- Spreads the light of one RGB lamp in a robot's chest, and fills the hole in front of it.
- Datum: the lamp's level axis, measured back from the outer skin.
- Body shell: 2.8 mm wall, leaning back about 19° here, with a round hole of 15.3 mm on the axis. The outside should be flush.
- Lamp board: flat and upright, its front 10.8 mm behind the skin on the axis; it is fitted last, from inside. It is FR4, 22 mm wide and 1.2 mm thick, and ends 4 mm above the axis. Only two screws hold it, 15.5 mm below the axis, in free-standing PC-ABS bosses of the shell, 4.4 mm thick and 13 mm long.
- A child's finger may press on it; it must not fall in or out.
- Dry indoor use.
- 10,000 a year.

The light has to pass and spread, so the material is PC in a diffusing (opal) grade, injection moulded. The piece is a cup with its closed end in the skin, cut to the skin's own curve and lean.

Its front is about 14.9 mm across, which leaves nearly 0.2 mm all round in the hole. Behind the wall it steps out to about 16.8 mm, so it can't come out forward. Its foot stands on the lamp board, but that alone doesn't hold it against a finger. At a hard push of 50 N the board (20,000 MPa, 3.17 mm⁴) bends by 50 × 15.5³ / (3 × 20,000 × 3.17) = 1 mm. Its two bosses (2,300 MPa, 20 mm⁴ each) tilt by 775 × 13 / (2 × 2,300 × 20) = 0.11 rad, which adds 1.7 mm at the axis. Without glue the piece would sink 2.7 mm, and the hole is only 3 mm deep.

So the step is glued to the back of the wall all round, before the board goes in. That ring is about 37 mm², and 50 N puts 1.3 MPa on it, which an epoxy for PC carries easily. It needs no screw. The step lies 0.1 mm behind the wall, and the glue fills this gap.

The end that glows is 1.8 mm thick. The cup is 12 mm wide inside at the front and opens toward the lamp with its draft, so one core forms it. The parting lies at the foot, out of sight.

The part in CadQuery (millimetres):

```python
"""Chest diffuser, drawn where it sits in the robot: z is up from the floor, and the front faces -y.
The lamp's axis lies at x = 0, z = 88.5 and meets the outer skin at y = -61.8."""

import math
from itertools import accumulate
import cadquery as cq

WALL = 2.8
THIN = 1.8
SEAM, PLAY, DRAFT = 0.3, 0.1, 0.6
BODY_ROWS = [(3.2, 83.3, 64.4, 73.3, 2.1, 2.6), (7, 90.5, 71, 80.5, 2.1, 2.6), (13, 94.5, 73.5, 85, 2.1, 2.6), (21, 96.7, 75, 89, 2.1, 2.6),
             (32, 97.5, 75, 91, 2.1, 2.6), (50, 96.3, 72.3, 89.5, 2.1, 2.5), (70, 93, 67.5, 84, 2.1, 2.45), (90, 87.5, 61.3, 77, 2.1, 2.4),
             (110, 80.5, 53.7, 69.5, 2.1, 2.3), (130, 73, 45.5, 62.5, 2.1, 2.2), (150, 64.5, 37, 55.5, 2.1, 2.2)]
SKIRT_Z = BODY_ROWS[0][0]
CHEST_LIGHT_D, CHEST_LIGHT_Z, CHEST_BOARD_Y = 15, 88.5, -51


def post(d, root, tip, draft=DRAFT):
    """A drafted core pin on the lamp's axis, from y = root forward to y = tip, d across at its tip."""
    length = root - tip
    cone = cq.Solid.makeCone(d / 2 + length * math.tan(math.radians(draft)), d / 2, length,
                             cq.Vector(0, root, CHEST_LIGHT_Z), cq.Vector(0, -1, 0))
    return cq.Workplane(obj=cone)


def faired(rows, count):
    """Rows at even steps, on curves that pass through the given ones and never overshoot them."""
    steps = [math.hypot(b[0] - a[0], max(abs(v - u) for u, v in zip(a[1:5], b[1:5]))) for a, b in zip(rows, rows[1:])]
    rates = [[(v - u) / h for u, v in zip(a, b)] for a, b, h in zip(rows, rows[1:], steps)]
    slopes = [rates[0], *([2 * p * q / (p + q) if p * q > 0 else 0 for p, q in zip(a, b)] for a, b in zip(rates, rates[1:])), rates[-1]]
    out = []
    for i in range(count):
        s, k = i * sum(steps) / (count - 1), 0
        while k < len(steps) - 1 and s > steps[k]:
            s, k = s - steps[k], k + 1
        t, h = s / steps[k], steps[k]
        out.append([(1 + 2 * t) * (1 - t) ** 2 * a + t * (1 - t) ** 2 * h * p + t * t * (3 - 2 * t) * b + t * t * (t - 1) * h * q for a, b, p, q in zip(rows[k], rows[k + 1], slopes[k], slopes[k + 1])])
    return out


def hollowed(rows, wall, first, last):
    """The rows of the room behind a wall of even thickness, from first to last."""
    fine = faired(rows, 1500)
    places = [first, *(r[0] for r in faired(rows, 40) if first + 0.2 < r[0] < last - 0.2), last]
    out = []
    for x in places:
        near = [(r, math.sqrt(wall**2 - (r[0] - x) ** 2)) for r in fine if abs(r[0] - x) < wall]
        nearest = min(fine, key=lambda r: abs(r[0] - x))
        out.append([x, *(max(r[i] + d for r, d in near) if i % 2 else min(r[i] - d for r, d in near) for i in range(1, 5)), *nearest[5:]])
    return out


def half_oval(z, x0, x1, front, power, mid, lean):
    """The front half of an oval at height z, widest at y = mid; power is 2 for an ellipse. It leans in from mid by lean, the draft."""
    x, half, deep = (x0 + x1) / 2, (x1 - x0) / 2, front - mid
    inward = lean * abs(deep)
    turns = [k * math.pi / 240 for k in range(241)]
    rise = [abs(math.sin(t)) ** (2 / power) if 0 < k < 240 else 0 for k, t in enumerate(turns)]
    fine = [cq.Vector(x + (half - inward * r) * math.copysign(abs(math.cos(t)) ** (2 / power), math.cos(t)), mid + deep * r, z) for t, r in zip(turns, rise)]
    run = [0, *accumulate((b - a).Length for a, b in zip(fine, fine[1:]))]
    points = [fine[0]]
    for k in range(1, 12):
        s = run[-1] * k / 12
        i = next(i for i, r in enumerate(run) if r > s) - 1
        points.append(fine[i] + (fine[i + 1] - fine[i]) * ((s - run[i]) / (run[i + 1] - run[i])))
    points.append(fine[-1])
    ways = [cq.Vector(-inward, way * deep, 0).normalized() * (run[-1] / 12) for way in (1, -1)]
    curve = cq.Edge.makeSpline(points, tangents=ways, parameters=list(range(13)), scale=False)
    return cq.Wire.assembleEdges([curve, cq.Edge.makeLine(cq.Vector(x0, mid, z), cq.Vector(x1, mid, z))])


LEAN = math.tan(math.radians(1.5))


def body_skin(wall=0.0):
    """The front half of the body, or of the room behind a wall."""
    rows = [(z, -half, half, -front, back, *n) for z, half, front, back, *n in BODY_ROWS]
    rows = hollowed(rows, wall, SKIRT_Z + 0.8 * wall, rows[-1][0]) if wall else rows
    mid = 1 if wall else -SEAM / 2
    sections = [half_oval(z, x0, x1, front, n_front, mid, LEAN) for z, x0, x1, front, _, _, n_front in faired(rows, 26)]
    return cq.Workplane(obj=cq.Solid.makeLoft(sections))


lens = post(CHEST_LIGHT_D - 0.2, CHEST_BOARD_Y - 1, -68).intersect(body_skin())
step = post(CHEST_LIGHT_D + 1.6, CHEST_BOARD_Y, -68).intersect(body_skin(WALL + PLAY))  # the step; epoxy fills the play and holds it to the wall
bore = post(CHEST_LIGHT_D - 3, CHEST_BOARD_Y + 1, -68).intersect(body_skin(THIN))

result = lens.union(step).cut(bore)
```
